Top deck of a racing quadcopter: it closes the clamp over four arms and carries the battery. From the frame centre, x runs across and y toward the tail.

The arms are 12 mm wide and lie underneath at 38.5° to x. M3 button screws with 5.7 mm heads go through at (±27.4, ±21.8) and (±15.25, ±15.25). Each is tightened to about 1,000 N, more than a 100 N knock at a motor asks of it. Posts below take M3 screws at (±15.25, 28.5) and (±10, 78). M2 screw heads, 3.8 mm across, must pass at (±10, ±10) to seat on the plate beneath. Further boards hang at y 52.5, on square patterns of 30.5 mm (M3) and 20 mm (M2).

A 20 mm battery strap dives under the deck at x ±16.5, centred on y 0. Aerials and the battery lead need holding at the tail. The deck should add little mass. Yearly need: 2,000.

This deck clamps the arms' roots, so it has to spread the screws' load. Under a 5.7 mm head, 1,000 N presses on about 14 mm², or 70 MPa. Phenolic laminate bears well over twice that flatwise, at half the weight of aluminium, so 2 mm of it will do. It is drilled and routed.

Lobes cover the arms to 40 mm from the centre, beyond the outer screws. Behind them the deck narrows to a 38 mm tail, wide enough for the 30.5 mm board pattern, and ends in a fork for the battery lead. Six short slots ahead of the fork and beside it hold aerials.

The strap slots are 22 × 2 mm, and a second pair lies between the rear M3 board holes. The four M2 heads pass through 4.2 mm holes. M3 holes for the arms and posts are 3.2 mm, with a small lead-in on the top face. Hexagonal windows take out a little more mass.

The part in CadQuery (millimetres):

```python
"""Upper plate."""

from math import cos, radians, sin
import cadquery as cq

PLATE_T = 2
INSIDE_R = 1  # routed inside corner, where no other radius is given
LEAD_IN = 0.3
M3_CLEAR, M2_CLEAR, M2_HEAD_CLEAR = 3.2, 2.2, 4.2
SLOT_W = 2  # for straps and ties
STACK = 30.5  # standard 30.5 x 30.5 M3 board pattern
SMALL_STACK = 20  # standard 20 x 20 M2 board pattern
ARM_ANGLE = 38.5  # from the cross axis
ARM_W = 12
CLAMP_AT = 35  # outer screw
LOBE_TO, LOBE_R = 40, 2.5
WAIST_X, WAIST_R = 20, 21.5
CLAMP_EDGE_Y = 25.5  # how far the straight front edge lies ahead of the centre
BLEND_R = 3
TAIL_X, TAIL_FROM, TAIL_TO = 19, 28, 71
FORK_TIP, FORK_MOUTH, FORK_ROOT = (8, 90.5), (4.5, 88), (3, 77.5)
FORK_TIP_R, FORK_ROOT_R = 0.8, 1.5
REAR_STACK_Y = 52.5  # where the bay is 21 high and takes a tall stack
STRAP_X, STRAP_L = 16.5, 22
AERIAL_X, AERIAL_Y, AERIAL_PITCH, AERIAL_L, AERIAL_ROWS = 6, 73, 7, 5.5, 3
HEX_AF = 7
HEX_PAIR, HEX_PITCH = (6.5, 20), 13
REAR_POST, TAIL_POST = (STACK / 2, 28.5), (10, 78)


def polar(start, length, angle):
    return (start[0] + length * cos(radians(angle)), start[1] + length * sin(radians(angle)))


def turned(point, angle):
    return polar(polar((0, 0), point[0], angle), point[1], angle + 90)


def both_sides(*points):
    return [(side * x, y) for x, y in points for side in (-1, 1)]


def square(pitch, y=0):
    return both_sides((pitch / 2, y - pitch / 2), (pitch / 2, y + pitch / 2))


def symmetric(half):
    """A closed outline from its right half, given from nose to tail."""
    return [*half, *[(-x, y) for x, y in reversed(half)]]


def round_off(body, corners, radius):
    """Fillets the plate's upright edge nearest to each point."""
    upright = body.edges("|Z").vals()
    edges = [
        min(upright, key=lambda e: (e.Center() - cq.Vector(x, y, PLATE_T / 2)).Length)
        for x, y in corners
    ]
    return body.newObject(edges).fillet(radius)


def on_arm(along, across, end=1):
    """A point of the right rear arm (end = 1) or right front arm (end = -1), in the frame."""
    x, y = turned((along, across), ARM_ANGLE)
    return (x, end * y)


def clamp_edge(end):
    """Where a clamp plate's straight end meets the arm's edge."""
    along = (CLAMP_EDGE_Y - on_arm(0, ARM_W / 2)[1]) / sin(radians(ARM_ANGLE))
    return on_arm(along, ARM_W / 2, end)


def lobe(end):
    """The two corners of a clamp lobe: toward the long axis, and toward the waist."""
    return [on_arm(LOBE_TO, ARM_W / 2, end), on_arm(LOBE_TO, -ARM_W / 2, end)]


OUTER_SCREWS = both_sides(on_arm(CLAMP_AT, 0, -1), on_arm(CLAMP_AT, 0))
INNER_SCREWS = square(STACK)
LONG_POSTS = both_sides(REAR_POST, TAIL_POST)
UPPER_SCREWS = OUTER_SCREWS + INNER_SCREWS + LONG_POSTS


def shape_lobes(body):
    """Cuts the two hollows between the clamp lobes, and rounds the lobes."""
    hollows = (
        cq.Workplane("XY")
        .pushPoints(both_sides((WAIST_X + WAIST_R, 0)))
        .circle(WAIST_R)
        .extrude(PLATE_T)
    )
    return round_off(body.cut(hollows), both_sides(*lobe(-1), *lobe(1)), LOBE_R)


def cut_hexagons(body, places):
    hexagon = (
        cq.Workplane("XY")
        .polygon(6, HEX_AF, circumscribed=True)
        .extrude(PLATE_T)
        .edges("|Z")
        .fillet(INSIDE_R)
    )
    for x, y in places:
        body = body.cut(hexagon.translate((x, y, 0)))
    return body


brow, neck, taper = clamp_edge(-1), (TAIL_X, TAIL_FROM), (TAIL_X, TAIL_TO)
plate = (
    cq.Workplane("XY")
    .polyline(symmetric([brow, *lobe(-1), *lobe(1)[::-1], neck, taper, FORK_TIP, FORK_MOUTH, FORK_ROOT]))
    .close()
    .extrude(PLATE_T)
)
plate = shape_lobes(plate)
plate = round_off(plate, both_sides(brow, neck, taper), BLEND_R)
plate = round_off(plate, both_sides(FORK_TIP, FORK_MOUTH), FORK_TIP_R)
plate = round_off(plate, both_sides(FORK_ROOT), FORK_ROOT_R)
plate = (
    plate.faces(">Z")
    .workplane(origin=(0, 0, PLATE_T))
    .pushPoints(both_sides((STRAP_X, 0), (STACK / 2, REAR_STACK_Y)))
    .slot2D(STRAP_L, SLOT_W, 90)
    .cutThruAll()
    .faces(">Z")
    .workplane(origin=(0, AERIAL_Y, PLATE_T))
    .rarray(2 * AERIAL_X, AERIAL_PITCH, 2, AERIAL_ROWS)
    .slot2D(AERIAL_L, SLOT_W, 90)
    .cutThruAll()
)
plate = cut_hexagons(plate, [*both_sides(HEX_PAIR), (0, REAR_STACK_Y - HEX_PITCH), (0, REAR_STACK_Y)])
plate = (
    plate.faces(">Z")
    .workplane(origin=(0, 0, PLATE_T))
    # M3 clearance holes with a lead-in on the face that the screws come from
    .pushPoints(UPPER_SCREWS)
    .cskHole(M3_CLEAR, M3_CLEAR + 2 * LEAD_IN, 90)
    .pushPoints(square(SMALL_STACK))
    .hole(M2_HEAD_CLEAR)  # M2 heads pass here, and seat on the plate beneath
    .pushPoints(square(STACK, REAR_STACK_Y))
    .hole(M3_CLEAR)
    .pushPoints(square(SMALL_STACK, REAR_STACK_Y))
    .hole(M2_CLEAR)
)

result = plate
```
